The outer arm of a table robot needs its main housing, which keeps fingers off belts and wires (IP20). Datum: elbow axis and the arm frame's underside, x towards the tool, mm.

- Frame: a rim 19 high, from x −80.5 to 345.5, up to 85.5 either side. Four rubber pads, 3 thick, on the rim steady the housing.
- Inner arm: it turns under the frame about the elbow axis, its top at −29. Two screw heads on it, up to 82 from the axis, reach −18.
- Contents: drives up to 220 high, within 65 either side at their foot and 42 above a height of 133. At a height of 125 their bracket reaches forward to x 316.
- User panel: top face at 249, with M4 nuts at (12, ±40) and (120, ±40). Its fittings, between x −21 and 156 and up to 33 either side, must stay accessible from above. From the one at (12, 0) a 50 mm conduit with wires and air tubes rises and arches over to the robot's base.
- A separate nose closes the upper front. The joint runs from x 178 at the top through (246, 155) to about (343, 118). At (325, 148) the nose has a boss for a 2.9 mm screw from below.

It lifts off upward for service. No load but handling. 600 a year.

A large, light shell with curved sides, 600 times a year, suits injection moulding in ABS. The walls are 3 mm thick. The mould parts at the hem, so everything narrows upward: the skirt leans by about 1°, and the sides draw in from 85 mm half width at 70 mm height to 60 mm at 245 mm.

The skirt hangs outside the frame's rim with a gap of about 2.5 mm, far too small for a finger, and the rubber pads fill it at four places. Its hem slopes: it hangs 18 mm below the frame's underside at the tail, just outside the circle of the inner arm's screw heads, and 16.8 mm where it crosses that circle. This leaves only 1.2 mm over the heads, which is too little: the hem hangs 266 mm below the roof that carries it, and moulding (about ±0.6 mm) and 30 °C of warming (0.5 mm more than the aluminium inside) use up 1.1 mm, before any error of the user panel's height. The hem must be 3 mm higher, which leaves 4.2 mm and still laps the rim by 14 mm at the front. The roof rests on the user panel, held by four screws. A window from x −25 to 158 and 69 mm wide leaves the fittings free. It closes round the conduit, so the housing lifts up along it but stays threaded on it, and misses the need to lift off: it comes right away only once the wires and tubes are unplugged in the base and pulled up out of it, and the conduit is unclipped there. To lift off, it must have a slot 55 mm wide from the window down the back to the hem, closed by a strip that is screwed on. Raised clear of the panel's fittings, it then goes forward off the conduit.

Along the joint, the inner half of the wall runs on for 4 to 5.7 mm under the nose, which closes the seam and aligns the two shells. At the front, a hollow post reaches up to the nose's boss. Its 6.5 mm bore takes the screw from inside and keeps the post's wall thin.

The model, in CadQuery:

```python
"""Cover."""

import math
import cadquery as cq

CLEAR = {3: 3.4, 4: 4.5, 5: 5.5, 6: 6.6, 8: 9}
COVER_WALL, COVER_EDGE = 3, 7
HEM_Z, HEM_SLOPE, SKIRT_H, SKIRT_STEP = -14, 0.045, 42, 2.5
SKIRT = (-86, 351, 91, 72)
COVER_ROWS = [(70, -81, 346, 85, 70), (105, -79, 344, 82, 67), (140, -77, 338, 78, 63), (175, -75, 324, 74, 57), (210, -73, 307, 68, 50), (245, -71, 288, 60, 43)]
COVER_TOP = COVER_ROWS[-1][0] + COVER_EDGE
ROOF_X, ROOF_ANGLE, ROOF_FLAT, ROOF_EDGE, ROOF_END = 174, 26, 70, 3, (360, 130)
SEAM = [(179, 216), (193, 188), (246, 155), (298, 132), (360, 113)]
COVER_WINDOW = (-25, 158, 34.5)
COVER_SCREWS = [(x, y) for x in (12, 120) for y in (-40, 40)]
LAP, LAP_PLAY = 4, 0.2  # along the seam the cover's inner half runs on under the nose's outer half
TIP_X = 325
TIP_Z = 148
TIP_LUG_W, TIP_LUG_Z, TIP_POST_D, TIP_POST_BORE = 16, 127, 10.5, 6.5
PANEL_Z = COVER_TOP - COVER_WALL
ROOF = cq.Location((ROOF_X, 0, COVER_TOP), (0, 1, 0), ROOF_ANGLE)


def boat(angle, rear, front, half, widest, inset):
    """A point of the outer arm's outline, which is fuller behind its widest line than before it; angle 0 is the tail."""
    c, s = -math.cos(math.radians(angle)), -math.sin(math.radians(angle))
    reach, n = (front - inset - widest, 2.25) if c > 0 else (widest - rear - inset, 2.45)
    r = (abs(c) ** n + abs(s) ** n) ** (-1 / n)
    return widest + reach * r * c, (half - inset) * r * s


def cover_plan(z, rear, front, half, widest, inset=0.0, slope=0.0):
    """That outline at one height."""
    points = [cq.Vector(x, y, z + slope * x) for x, y in (boat(angle, rear, front, half, widest, inset) for angle in range(0, 360, 15))]
    edge = cq.Edge.makeSpline(points, periodic=True, parameters=[float(k) for k in range(25)])
    return cq.Face.makeFromWires(cq.Wire.assembleEdges([edge]))


def roof(inset):
    """What lies above the nose's slope, seen from the side."""
    back, knee = ((ROOF * cq.Location((s, 0, -inset))).toTuple()[0] for s in (-15, ROOF_FLAT))
    return (
        cq.Workplane("XZ", origin=(0, 2 * SKIRT[2], 0))
        .moveTo(back[0], back[2])
        .lineTo(knee[0], knee[2])
        .tangentArcPoint((ROOF_END[0], ROOF_END[1] - 1.3 * inset), relative=False)
        .lineTo(ROOF_END[0], COVER_TOP + 60)
        .lineTo(back[0], COVER_TOP + 60)
        .close()
        .extrude(4 * SKIRT[2])
    )


def skin(inset, rounded=True):
    """The outer arm's shape, or the room inside it: skirt, step, side and crown, under the sloping roof."""
    brow = HEM_Z + SKIRT_H - inset / 4
    skirt = [cover_plan(HEM_Z, *SKIRT, inset, HEM_SLOPE), cover_plan(brow, *SKIRT, inset + 0.8, HEM_SLOPE)]
    side = [cover_plan(brow + 4, *SKIRT, inset + 0.8 + SKIRT_STEP, HEM_SLOPE), *(cover_plan(*row, inset) for row in COVER_ROWS)]
    (z, *top), r = COVER_ROWS[-1], COVER_EDGE - inset
    crown = [side[-1], *(cover_plan(z + r * math.sin(t), *top, COVER_EDGE - r * math.cos(t) + 0.6 * math.sin(t)) for t in (k * math.pi / 8 for k in range(1, 5)))]
    bands = [cq.Solid.makeLoft([f.outerWire() for f in rows], len(rows) == 2) for rows in (skirt, [skirt[1], side[0]], side, crown)]
    walls = [f for band in bands for f in band.Faces() if len(f.Edges()) > 1]
    solid = cq.Solid.makeSolid(cq.Shell.makeShell([skirt[0], *walls, crown[-1]])).fix()
    body = cq.Workplane(obj=solid).cut(roof(inset))
    if rounded:
        slope = [
            e
            for f in body.faces().vals()
            if f.geomType() != "BSPLINE" and f.Center().x > ROOF_X and f.Center().z > COVER_ROWS[0][0]
            for e in f.Edges()
        ]
        rim = [e for e in slope if sum(e.isSame(other) for other in slope) == 1]
        body = body.newObject(rim).fillet(ROOF_EDGE - inset / 2)
    return body


def nose_side(beyond=0):
    """All that lies on the nose's side of the seam, or of the seam moved so far both forward and up."""
    start = (SEAM[0][0] - 2, COVER_TOP + 60)
    drop = (SEAM[0][0] - start[0], SEAM[0][1] - start[1])
    return (
        cq.Workplane("XZ", origin=(0, 2 * SKIRT[2], 0))
        .moveTo(*start)
        .lineTo(*SEAM[0])
        .spline(SEAM[1:], tangents=[drop, (1, -0.28)], includeCurrent=True)
        .lineTo(SEAM[-1][0], COVER_TOP + 60)
        .close()
        .extrude(4 * SKIRT[2])
        .translate((beyond, 0, beyond))
    )


def cover_cut():
    """What the cover leaves to the nose: the seam, and the step of its lap."""
    return nose_side().cut(skin((COVER_WALL + LAP_PLAY) / 2, False)).union(nose_side(LAP))


def tip_lug_block(top):
    """From the lug's underside, which runs down into the front wall, up to that height."""
    low = TIP_LUG_Z - COVER_WALL
    return (
        cq.Workplane("XZ", origin=(0, TIP_LUG_W / 2, 0))
        .polyline([(TIP_X - 7, low), (TIP_X + 6, low), (TIP_X + 19, low - 5), (TIP_X + 19, top), (TIP_X - 7, top)])
        .close()
        .extrude(TIP_LUG_W)
    )


def tip_lug():
    return tip_lug_block(TIP_LUG_Z).intersect(skin(COVER_WALL - 0.8, False))


def tip_post(d, low, top):
    """The post on the lug, or its bore."""
    foot = d / 2 + (top - low) * math.tan(math.radians(1))
    return cq.Workplane(obj=cq.Solid.makeCone(foot, d / 2, top - low, cq.Vector(TIP_X, 0, low), cq.Vector(0, 0, 1)))


def cover_openings():
    """The window over the user panel, and the holes of the cover's screws."""
    back, front, half = COVER_WINDOW
    window = (
        cq.Workplane("XY", origin=((back + front) / 2, 0, PANEL_Z))
        .box(front - back, 2 * half, 80)
        .edges("|Z and <X")
        .fillet(half - 1)
        .edges("|Z and >X")
        .fillet(10)
    )
    screws = cq.Workplane("XY", origin=(0, 0, PANEL_Z - 40)).pushPoints(COVER_SCREWS).circle(CLEAR[4] / 2).extrude(80)
    return window.union(screws)


def hollow(outer, inner):
    """The wall between two bodies that stand on one plane."""
    (big, *outside), (small, *inside) = (sorted(body.faces().vals(), key=lambda f: f.Center().z) for body in (outer, inner))
    rim = cq.Face.makeFromWires(big.outerWire(), [small.outerWire()])
    return cq.Solid.makeSolid(cq.Shell.makeShell([*outside, *inside, rim])).fix()


cover = (
    cq.Workplane(obj=hollow(skin(0), skin(COVER_WALL)))
    .union(tip_lug())
    .cut(cover_cut())
    .union(tip_post(TIP_POST_D, TIP_LUG_Z - 1, TIP_Z))
    .cut(tip_post(TIP_POST_BORE, TIP_LUG_Z - 2 * COVER_WALL, TIP_Z - COVER_WALL))
    .cut(cq.Workplane("XY", origin=(TIP_X, 0, TIP_Z)).circle(CLEAR[3] / 2).extrude(-COVER_WALL))
    .cut(cover_openings())
)

result = cover
```
